A fume filter's sheet-steel housing stands on four legs, with a dust hopper hanging between them. This part joins the three. Coordinates are from its centre.

- Above: housing walls of 3 mm sheet, 1,100 x 1,360 mm outside, welded on all round.
- Below: four square legs of 100 mm, centred at (±492, ±622), welded on.
- Also below: the hopper's sloping walls, welded round a mouth of 1,060 x 1,120 mm, the shorter side along the 1,100 mm.
- Dust from the cartridges must fall through freely.
- The housing, with its contents, weighs 7 kN. The inside is under suction, so the joints must be tight.
- Indoors, in metal dust.
- 30 a year.

The walls do not stand straight above the legs: a wall's middle is 6.5 mm outside the leg's face. This part has to carry that offset, which sets its thickness. Each corner bears 1,750 N, so the moment is 11.4 Nm. Spread over the 200 mm of wall that passes a leg, 6 mm plate sees 11,400 / 1,200 = 9.5 N/mm². It also stays flat enough under the long welds.

The outline matches the housing, 1,100 x 1,360 mm, with 6 mm corner radii. One large opening, as big as the hopper's mouth, leaves only narrow ledges for dust along the long sides. Across the ends 120 mm of plate remain. Some dust will lie there, but each leg stands wholly under metal, 12 mm clear of the opening.

It is cut by laser from one sheet of S235, so there is no seam to leak, and painted with the housing.

The model, in CadQuery:

```python
"""Filter base."""

import cadquery as cq

WALL = 6
FILTER_D = 1100
FILTER_W = 1360
HOPPER = (1060, 1120)


result = (
    cq.Workplane("XY")
    .rect(FILTER_D, FILTER_W)
    .extrude(WALL)
    .edges("|Z")
    .fillet(WALL)
    .cut(cq.Workplane("XY").rect(*HOPPER).extrude(WALL))
)
```
